Two of the drone's four arm tips carry a satellite antenna under a round plastic cap. Design the base that joins cap and antenna to the motor mount.

The mount's roof is flat glass-filled nylon, 25.5 mm along the arm and 28 mm across, with 1 mm rounded edges. In its middle stands a raised collar, 20.6 x 23.2 mm with 4 mm corners and 2 mm high; the antenna's cable comes up inside it. Take the cap's centre as datum: the collar's centre lies 2.7 mm inboard of it, and its short side runs along the arm. The cap's rim is 54 mm across. Its three bosses take 2.2 mm screws from below, on a 27 mm radius at 60, 180 and 300° from the outboard direction. The antenna is a 43 mm disc that rests on your part over the collar.

Antenna and cap weigh about 55 g and shake with the motor. Rain and sun reach the edge. We build 400 a year.

Nothing here needs height, so a flat disc does the job, routed from 2 mm polycarbonate sheet. The sheet must be UV-stabilised right through, because a coating on its faces would leave the cut edge bare to the sun. Its thickness equals the collar's height, which lets the antenna lie flat across both. Nylon is hard to bond, so the roof is abraded and wiped clean, and the disc is set in a two-part polyurethane adhesive that suits both plastics. A router needs no mould for 400 pieces a year, and leaves a clean edge where a laser would char polycarbonate of this thickness.

The disc is 54 mm across like the cap's rim. Three round lugs of 3 mm radius stand out at the bosses and give the 2.6 mm screw holes an edge; without them the holes would break out of the rim. The model has sharp corners where the lugs meet the rim; the router's cutter rounds them to its own radius, which is welcome, as polycarbonate cracks from sharp notches.

The window is 20.8 x 23.4 mm, 0.1 mm clear of the collar on each side. It is off centre by 2.7 mm and not square, so it holds the antenna's position and direction while the adhesive cures, provided that the disc is the right way round. It also fits the collar after a half turn, which would put the antenna 5.4 mm too far inboard: the lug on the arm's line must point inboard. The collar then takes the sideways shaking, and the bond only has to hold the disc down. The flat roof round the window gives it a strip about 1.3 mm wide, some 130 mm² in all. Shaken up and down at 20 g, the 55 g pull on it with 11 N, or 0.08 MPa. Shaken sideways as hard, they also tip the disc: 11 N about 13 mm above the roof make 143 Nmm, which the strip, with a section modulus of some 900 mm³, feels as 0.16 MPa at its edge. Even both together, 0.24 MPa, are little for such an adhesive.

The model, in CadQuery:

```python
"""Antenna dish."""

from math import cos, radians, sin
import cadquery as cq


def polar(r, angle):
    return r * cos(radians(angle)), r * sin(radians(angle))


SMALL_CLEAR = 2.6
RADOME_ROWS = [(0, 16.3, 25.4, 28), (14, 18, 21, 25), (63, 19, 15.5, 20)]  # height, middle, length, width
SPIGOT_SIZE = (20.6, 23.2)
DISH_X, DISH_R, DISH_T = 19, 27, 2
DISH_LUGS = [polar(27, angle) for angle in (60, 180, 300)]

lugs = cq.Workplane("XY").pushPoints(DISH_LUGS).circle(3).extrude(DISH_T)
lug_holes = cq.Workplane("XY").pushPoints(DISH_LUGS).circle(SMALL_CLEAR / 2).extrude(DISH_T)
spigot_opening = (
    cq.Workplane("XY")
    .center(RADOME_ROWS[0][1] - DISH_X, 0)
    .rect(SPIGOT_SIZE[0] + 0.2, SPIGOT_SIZE[1] + 0.2)
    .extrude(DISH_T)
    .edges("|Z")
    .fillet(4.1)
)

dish = (
    cq.Workplane("XY")
    .circle(DISH_R)
    .extrude(DISH_T)
    .union(lugs)
    .cut(lug_holes)
    .cut(spigot_opening)
)

result = dish
```
